This is the end of a sprung plunger that holds a watch hand on two jaws once it comes loose. It touches the hub and nothing else. Heights are from the jaws' underside, at rest.

- Coil above: 1.8 mm outside, 1.4 mm inside, seated on the part 5.2 mm up; it presses with 0.4 to 0.8 N.
- Stem: 0.8 mm steel wire on the centre line, ending 1.8 mm below the coil's seat; the two must stay joined.
- Hubs: 1.4 to 2.5 mm across, tops 1.0 to 1.8 mm up. The part clears the tallest at rest. By the time a hand can come loose it has sunk 1.2 mm, and must then touch the lowest.
- Seconds arbor: 0.3 mm thick, up to 0.4 mm above the hub, not to be loaded.
- Room across: 3.0 mm.
- No scratches on polished hands.
- 20,000 a year.

The two hub heights fix the length between 3.0 and 3.4 mm below the coil's seat; I take 3.2 mm. The face then rests 2.0 mm up, clear of a 1.8 mm hub, and after sinking 1.2 mm it stands at 0.8 mm, low enough to press on a 1.0 mm one.

Brass C260 is softer than the steel round it and can be cold headed in two blows, without turning. The face is 2.5 mm across, as wide as the largest hub, with its edge rounded 0.2 mm against scratches. In its middle is a cup, 1.0 mm across and 0.5 mm deep, which clears the arbor by 0.35 mm all round and 0.1 mm in height.

Above the 1.3 mm high flange the neck is 1.8 mm across, the same as the coil that sits on its end. The neck is bored 1.8 mm deep for the wire and crimped onto it, which leaves 0.9 mm of solid brass above the cup. A bore of the wire's own 0.8 mm would leave no play to slip the neck on, so it is made 0.85 mm across, and the crimp closes the 0.05 mm of play. The program draws the part before crimping.

The part in OpenSCAD (millimetres):

```openscad
// Plunger tip, before crimping. Its face is at z = 0, which rests 2.0 mm above the jaws' underside.

$fn = 96;

WIRE_D = 0.8;
TIP_D = 2.5;
TIP_H = 1.3;
TIP_NECK_D = 1.8;
TIP_L = 3.2;
TIP_EDGE_R = 0.2;
TIP_BORE_DEPTH = 1.8;
TIP_PLAY = 0.05;  // the neck slips over the wire with this play, and is crimped shut
TIP_CUP_D = 1.0;  // clears the seconds arbor
TIP_CUP_DEPTH = 0.5;

eps = 0.01;

module tip_profile() {
    edge = [
        for (a = [-90 : 5 : 0])
            [TIP_D / 2 - TIP_EDGE_R + TIP_EDGE_R * cos(a), TIP_EDGE_R + TIP_EDGE_R * sin(a)]
    ];
    polygon(concat(
        [[0, 0]],
        edge,
        [
            [TIP_D / 2, TIP_H],
            [TIP_NECK_D / 2, TIP_H],
            [TIP_NECK_D / 2, TIP_L],
            [0, TIP_L]
        ]
    ));
}

module tip() {
    difference() {
        rotate_extrude() tip_profile();
        translate([0, 0, -eps])
            cylinder(d = TIP_CUP_D, h = TIP_CUP_DEPTH + eps);
        translate([0, 0, TIP_L - TIP_BORE_DEPTH])
            cylinder(d = WIRE_D + TIP_PLAY, h = TIP_BORE_DEPTH + eps);
    }
}

tip();
```
